Each sealed motor housing on our underwater vehicle is held shut by three M3 tie rods, and this part spreads their pull at either end. Datum is the housing's axis. The end piece has a round boss of 41.8 mm, at least 3.5 mm high, rising from a flat shoulder that is 45 mm across; the part goes over the boss and bears on the shoulder. The rods stand at 28 mm radius, 120° apart, and their nuts are 5.5 mm across flats. Stay within the boss's 3.5 mm height. Each rod is set to about 150 N. The seals are radial O-rings and water pressure pushes the ends home, so steady light pressure is enough, but it must not vanish when plastic parts settle. Sea water. Make 240 a year.

This is a flat ring with three ears, so it is laser-cut from 3 mm 6061-T6 sheet, with no bending or machining.

The 42.2 mm bore slips over the boss. The rim is 48.5 mm outside, only 3.15 mm wide, so the ring rolls slightly under load and acts as the joint's spring when the plastic settles. With the shoulder's edge at 22.5 mm, each rod has a lever of 5.5 mm. The moment round the ring is 3 × 150 × 5.5 ÷ 2π = 394 N mm, on a section of 3.15 × 3² ÷ 6 = 4.7 mm³: about 84 MPa on average, and more beside the ears.

That leaves no room for careless tightening, so the nuts are set by angle. The ears are 6.8 mm wide round 3.2 mm holes, and 4 mm fillets blend them into the rim.

CAD program (OpenSCAD, mm):

```openscad
// Collar.

$fn = 192;

COLLAR_D = 48.5;
COLLAR_BORE = 42.2;
COLLAR_T = 3;
LUG_R = 3.4;
LUG_HOLE = 3.2;
LUG_BLEND = 4;
ROD_R = 28;
ROD_ANGLES = [0, 120, 240];

eps = 0.01;

module outline() {
    // Blend the lugs into the collar
    offset(r = -LUG_BLEND) offset(delta = LUG_BLEND) {
        circle(d = COLLAR_D);
        for (angle = ROD_ANGLES)
            rotate(angle) {
                translate([ROD_R, 0]) circle(r = LUG_R);
                translate([0, -LUG_R]) square([ROD_R, 2 * LUG_R]);
            }
    }
}

module collar() {
    difference() {
        linear_extrude(height = COLLAR_T) outline();
        translate([0, 0, -eps])
            cylinder(d = COLLAR_BORE, h = COLLAR_T + 2 * eps);
        for (angle = ROD_ANGLES)
            rotate(angle)
                translate([ROD_R, 0, -eps])
                    cylinder(d = LUG_HOLE, h = COLLAR_T + 2 * eps);
    }
}

collar();
```
